Design the coloured band that wraps the rear end of a warehouse robot. Datum: the robot's middle at floor level, x to the rear.

It rests on a deck at z = 189, which has M4 threads at x = 312, y = ±272 and x = 398, y = ±70. The side doors end at x = 299.5; their skin is 325 mm from the centre line at z = 68 and leans in 2°. An upper cover begins at z = 192.5 and hides whatever lies within 420 mm to the rear and 305 to the side. A laser scanner, 80 mm square, stands on the deck at x = 408. A control panel behind the band must be reachable over y = ±235, z = 100 to 162.

Below, a contact bar reaches z = 62; squeezed, its face is at x = 463 in the middle, and the cover must stay behind it there. Expect knocks from trolleys. 500 a year, one side action in the tool at most, no trimming.

A trolley should hit the contact bar first, so the band's skin stops at x = 460, 3 mm behind the squeezed bar in the middle. It runs from z = 68 to 192 with a bowed end and R150 corners, and leans in 2° to match the doors. That lean is also the draft for moulding it upright in ABS, 3 mm thick.

At the top an R12 edge turns into a ledge that lies on the deck. The ledge stiffens the band and carries four screw holes, all hidden under the upper cover. The holes are 5 mm for M4 screws, because a moulding this wide varies in its shrinkage. A bay in the ledge clears the scanner.

The control window is 490 x 70 mm with R14 corners. Closed all round, it leaves a 26 mm strip below that ties the two sides together. It also can't be drawn upward, so it takes the one slide the tool is allowed.

CAD program (CadQuery, mm):

```python
"""Rear cover."""

import math
import cadquery as cq

FRONT, REAR, LEFT, RIGHT = -1, 1, -1, 1
ENDS, SIDES = (FRONT, REAR), (LEFT, RIGHT)
HEIGHT = 300
BODY_PLAN, BAR_PROUD = (475, 325, 800, 150), 15  # over the contact bars, which stand proud at the ends and so touch first
COVER_PLAN = (BODY_PLAN[0] - BAR_PROUD, *BODY_PLAN[1:])
LEDGE_PLAN = (385, 272, 1200, 110)  # opening in the orange covers
WALL, DRAFT, SEAM = 3, 2, 0.5
SHUT_OFF = 3  # lean of the edges at which a mould's halves shut on each other
COVER_HOLE = 5
BAND_Z0, BAND_Z1, BAND_EDGE = 68, 192, 12
CROWN_Z = 268
DOOR_SEAM_X = 300
REAR_WINDOW = (490, 70, 129)  # width, height, middle
LEDGE_SCREWS = [(312, 272), (398, 70)]
DECK_T = 6
DECK_Z = BAND_Z1 - WALL
UNDER_DECK = DECK_Z - DECK_T
LASER_X = 408
LASER_BAY = (92, 6)


def polar(r, degrees):
    return r * math.cos(math.radians(degrees)), r * math.sin(math.radians(degrees))


def both(points):
    """The points and their mirror images on the other side."""
    return [(x, side * y) for x, y in points for side in SIDES]


def corner_centre(sizes):
    length, width, bow, corner = sizes
    return length - bow + math.sqrt((bow - corner) ** 2 - (width - corner) ** 2), width - corner


def plan(sizes, z, inset=0):
    """Straight sides, bowed ends and round corners."""
    length, width, bow, corner = sizes
    (x, y), r = corner_centre(sizes), corner - inset
    angle = math.degrees(math.asin(y / (bow - corner)))
    u, v = polar(r, angle)
    mu, mv = polar(r, (90 + angle) / 2)
    outline = cq.Workplane("XY", origin=(0, 0, z)).moveTo(x, y + r)
    for s in ENDS:
        outline = (
            outline.lineTo(s * x, -s * (y + r))
            .threePointArc((s * (x + mu), -s * (y + mv)), (s * (x + u), -s * (y + v)))
            .threePointArc((s * (length - inset), 0), (s * (x + u), s * (y + v)))
            .threePointArc((s * (x + mu), s * (y + mv)), (s * x, s * (y + r)))
        )
    return outline.close()


def band(depth):
    """A drafted body with a round top edge, taken so deep under its skin."""
    return (
        plan(COVER_PLAN, BAND_Z0, depth)
        .extrude(BAND_Z1 - BAND_Z0 - depth, taper=DRAFT)
        .faces(">Z")
        .edges()
        .fillet(BAND_EDGE - depth)
    )


def rounded(width, height, corner):
    return cq.Sketch().rect(width, height).vertices().fillet(corner)


x0 = DOOR_SEAM_X + SEAM
half = cq.Workplane("XY", origin=(x0, 0, 0)).box(500 - x0, 800, HEIGHT, centered=(False, True, False))

ledge = plan(LEDGE_PLAN, DECK_Z - 1).extrude(WALL + 2)

# The room round a laser, from under its deck up past the crown
width, corner = LASER_BAY
laser_bay = (
    cq.Workplane("XY")
    .placeSketch(rounded(width, width, corner))
    .extrude(CROWN_Z + 1 - UNDER_DECK, taper=SHUT_OFF)
    .rotate((0, 0, 0), (1, 0, 0), 180)
    .translate((LASER_X, 0, CROWN_Z + 1))
)

screw_holes = (
    cq.Workplane("XY", origin=(0, 0, DECK_Z - 1))
    .pushPoints(both(LEDGE_SCREWS))
    .circle(COVER_HOLE / 2)
    .extrude(HEIGHT - DECK_Z + 1)
)

rear_window = (
    cq.Workplane("YZ", origin=(400, 0, REAR_WINDOW[2]))
    .placeSketch(rounded(*REAR_WINDOW[:2], 14))
    .extrude(120)
)

cover = (
    band(0)
    .cut(band(WALL))
    .intersect(half)
    .cut(ledge)
    .cut(laser_bay)
    .cut(screw_holes)
    .cut(rear_window)
)

result = cover
```
